Each weeding leg of our robot is a case of thin stainless sheet, 80 mm wide, with a rotor shaft through its foot. A bearing housing goes on each side. The sheet can neither hold the screws nor keep the two bearings in line, so we need something on the case that does.

From the shaft's axis: the housing has a 56 mm pilot, and a flange 84 mm across and 5 mm thick. Four M5 × 10 screws stand at ±25 mm both ways. Two more M5 screws, at ±33 mm level with the axis, push the housing off for service and need metal to press on. The finished seats must be 58 mm apart; the case's outsides are 46 mm apart.

Each bearing loads its seat with up to 1 kN. Blades turn outside a radius of 70 mm. Mud and water splash over it all. Six per robot, 120 a year.

Between the case and the finished seat there are (58 − 46) / 2 = 6 mm, which also holds the 5 mm of thread that the screws reach in. So it is a 6 mm pad, in stainless 304 like the case it is welded to.

Strength is no issue; alignment is. Welding pulls thin sheet about, so the blank is laser cut from thicker plate with its bore undersize. Once both pads are on the leg, they are faced and bored to 56 H8 in line.

The outline is 72 mm square with 10 mm corners. That leaves 4 mm of case on each side for the weld, and at 36 mm from the axis the pad still backs the pushing screws at 33. The M5 holes sit in the corners, where nearly 5 mm of metal remain towards the bore. They are tapped in the pad alone, so the case's wall behind closes them and keeps grease in. It needs no coating.

CAD program (CadQuery, mm):

```python
"""Bearing pad. Both pads are faced, and bored H8 in line, on the welded leg."""

import cadquery as cq

SIDES = (-1, 1)  # left, right
PAD_HALF, PAD_T, PAD_BORE, HOUSING_SCREWS = 36, 6, 56, [(a * 25, b * 25) for a in SIDES for b in SIDES]

stock = 0

result = (
    cq.Workplane("XY")
    .rect(2 * PAD_HALF, 2 * PAD_HALF)
    .extrude(PAD_T + stock)
    .edges("|Z")
    .fillet(10)
    .faces(">Z")
    .workplane(origin=(0, 0, 0))
    .hole(PAD_BORE)
    .pushPoints(HOUSING_SCREWS)
    .hole(5)
)
```
